Patients with one good hand must connect an air hose to a table-top pump, and pull it off again to free the glove at once.

Origin: outer face of the pump's end wall, on the socket's axis; depth runs inward.
- Socket bore 6.5 mm, 8.5 mm deep, with a lead-in. The hole round it in the wall is 9.2 mm.
- The wall is 2 mm thick. It has two windows, one each side of the axis, from 5.95 to 9.15 mm off it and 4.6 mm wide, flared at their mouths.
- Hose: soft PVC, 7 mm outside, 4 mm bore.
- Pressure up to 1.3 bar, suction to -0.7 bar; no leak, and no release by itself.
- Release with finger and thumb at a few newtons.
- 30,000 a year.

Pressure pushes the plug out with 33 mm² x 0.13 MPa = 4.3 N, so friction alone is not to be trusted. Two arms pass through the windows, and each hooks over the wall's inner face by 0.65 mm.

The arms are 2 x 4 mm and free over about 21 mm. Pinched, they see 3 N x 9 mm / 2.7 mm³ = 10 MPa at the root, easy for PP. Raised pads at mid-length show where to pinch; about 3 N a side frees the catches. The tips are pointed, so they find the flared windows even when the plug comes in askew.

The 6.3 mm nose carries a 4 x 1.5 mm O-ring in a groove that squeezes it by 0.33 mm. Ribs round the body give grip, and the last is 11 mm across, too big for the hole in the wall, so it stops the plug. At the rear a barb 4.8 mm across holds the hose. The bore tapers to its narrowest inside, so two mould pins can meet there.

The model, in build123d:

```python
"""Hose plug. Z points into the socket. Its last rib stops on the case, and two arms catch behind the wall; pinched, they let go."""

from build123d import *

TUBE = (5, 3)
HOSE = (7, 4)
BARB, BARB_STEP, BARB_WALL = 5.5, 0.25, 0.8
MOUTH_R = 3.25
MOUTH_L = 8.5
GRIP_L = 22
GRIP_R = 5
GRIP_RIBS = 5
RING_X = 5.5
RING_CORD = 1.5
RING_SQUEEZE = 0.33
RING_GROOVE = 2
LATCH_Y, LATCH_T, LATCH_W, LATCH_BARB, LATCH_X = 9, 2, 4, 0.8, 2.4  # its two arms: outer face, section, and the barb behind the wall
PINCH = (-14, -6)
PINCH_H = 1.3
LATCH_TIP = 1.8


def turned(*points):
    """A profile of (radius, z) turned about Z."""
    with BuildPart() as part:
        with BuildSketch(Plane.XZ):
            Polygon(*points, align=None)
        revolve(axis=Axis.Z)
    return part.part


def barb(tube=TUBE, sunk=1.5, stouter=0):
    """A solid barb along Z, 0.8 over the tube's bore, whose root goes sunk into its body."""
    r = tube[1] / 2 + 0.15 + stouter
    return turned((0, -sunk), (r, -sunk), (r, BARB - 2.7), (r + BARB_STEP, BARB - 2.4), (r - 0.05, BARB), (0, BARB))


def barb_bore(tube=TUBE):
    return tube[1] / 2 + 0.15 - BARB_WALL


def hose_plug_bore():
    r = barb_bore(HOSE)
    return turned((0, -GRIP_L - BARB), (r, -GRIP_L - BARB), (r - 0.2, -GRIP_L / 3), (r, MOUTH_L), (0, MOUTH_L))


r, groove, ribs = MOUTH_R - 0.1, MOUTH_R - RING_CORD + RING_SQUEEZE, []
near, far, inner = RING_X - RING_GROOVE / 2, RING_X + RING_GROOVE / 2, LATCH_Y - LATCH_T
for k in range(GRIP_RIBS):
    z, rib = -GRIP_L + k * (GRIP_L - 1.7) / (GRIP_RIBS - 1), GRIP_R + 0.5 * (k == GRIP_RIBS - 1)
    ribs += [(r, z), (rib, z + 0.1), (rib, z + 1.3), (r, z + 1.4)]
nose = [(r, near), (groove, near), (groove, far), (r, far), (r, MOUTH_L - 1), (r - 0.5, MOUTH_L - 0.5), (0, MOUTH_L - 0.5)]
tip = LATCH_X + 2.4
with BuildPart() as part:
    with BuildSketch(Plane.YZ):
        Polygon((2, -GRIP_L), (LATCH_Y - 1, -GRIP_L), (LATCH_Y, 1 - GRIP_L), (LATCH_Y, PINCH[0] - 1), (LATCH_Y + PINCH_H, PINCH[0]), (LATCH_Y + PINCH_H, PINCH[1]), (LATCH_Y, PINCH[1] + 1),
                (LATCH_Y, LATCH_X), (LATCH_Y + LATCH_BARB, LATCH_X), (LATCH_Y + LATCH_BARB, LATCH_X + 0.4), (inner + 1.4, tip),
                (inner + 0.4, tip), (inner, tip - 1), (inner, 3 - GRIP_L), (inner - 0.6, 2.4 - GRIP_L), (2, 2.4 - GRIP_L), align=None)
        mirror(about=Plane.YZ)
    extrude(amount=LATCH_W / 2, both=True)
    with BuildSketch(Plane.XZ):
        half = [(LATCH_W / 2, -GRIP_L), (LATCH_W / 2, LATCH_X + 0.4), (LATCH_TIP / 2, tip)]
        Polygon(*half, *[(-x, z) for x, z in half[::-1]], align=None)
    extrude(amount=2 * LATCH_Y, both=True, mode=Mode.INTERSECT)
    add(turned((0, -GRIP_L), *ribs, *nose))
    add(Pos(0, 0, -GRIP_L) * Rot(180, 0, 0) * barb(HOSE))
    add(hose_plug_bore(), mode=Mode.SUBTRACT)

result = part.part
```
